- Closes the rear of a servo motor in food plants, and comes off for access to the encoder.
- Datum: the housing's flat rear face, z = 0, positive to the rear.
- The housing is 82 mm across there. Its mouth has an M72 × 1.5 internal thread, 9.5 mm long.
- A flat gasket, 82 outside, 76 inside and 1.5 mm thick, lies in the joint. It must be squeezed by a fifth, the same each time.
- A fixed tube, 66 mm across, guards the leads and reaches z = 14.5. The cover must not touch it while being fitted.
- Hot high-pressure jets, caustic foam and cold rinses. The motor lies level or hangs shaft down, with this end up.
- Nothing outside may hold dirt or water.
- Room ends at z = 43.5.
- 1,000 a year.

Jets and caustic foam on bare metal call for 316. Every surface is round, so the cover is turned from a sawn disc and polished.

An 8.5 mm spigot carries the M72 × 1.5 thread. Its 67 mm bore clears the lead tube by 0.5 mm all round, and the 15.5 mm depth clears its end by 1 mm, or 0.2 mm at the corner's radius.

The gasket must not depend on the fitter's arm. A stop face 75.8 mm across meets the housing inside the gasket and leaves a 1.2 mm seam, which is 1.5 mm less a fifth.

The back rises 3 mm to its centre, about 4°, so that water runs off when the shaft points down. The rim has a 5 mm radius. There are no spanner flats or pin holes to trap dirt; a strap wrench turns the plain rim.

The thread relief leaves 1.4 mm of wall over the bore.

The part in CadQuery (millimetres):

```python
"""Rear cover. A strap wrench screws it into the housing, M72 x 1.5 and greased, until its stop face at z = 0 bears."""

import cadquery as cq

rear_d = 82
seam = 1.2
gasket_web = 3
cover_len, cover_cone, cover_edge_r = 20.5, 3, 5
thread_relief = 2.5
cover_thread = 72
spigot_len, cover_bore, cover_depth = 8.5, 67, 15.5


def section(*points):
    """The half section of a turned piece."""
    outline = [(d / 2, z) for d, z, *_ in points]
    half = cq.Sketch().polygon(outline + outline[:1])
    for d, z, size in (p for p in points if len(p) == 3):
        corner = half.reset().vertices(cq.selectors.NearestToPointSelector((d / 2, z, 0)))
        half = corner.fillet(size) if size > 0 else corner.chamfer(-size)
    return half.reset()


stop_d = rear_d - 2 * gasket_web - 0.2
relief_d = cover_thread - 2.2
cover_spigot = [
    (cover_thread, -spigot_len, -1),
    (cover_thread, -thread_relief),
    (relief_d, -thread_relief),
    (relief_d, 0),
    (stop_d, 0),
    (stop_d, seam),
]
cover_dome = [(rear_d, seam), (rear_d, cover_len, cover_edge_r), (0, cover_len + cover_cone)]
cover_room = [(0, cover_depth), (cover_bore, cover_depth, 2), (cover_bore, -spigot_len, -0.6)]

cover = (
    cq.Workplane("XZ")
    .placeSketch(section(*cover_spigot, *cover_dome, *cover_room))
    .revolve(360, (0, 0, 0), (0, 1, 0))
)

result = cover
```
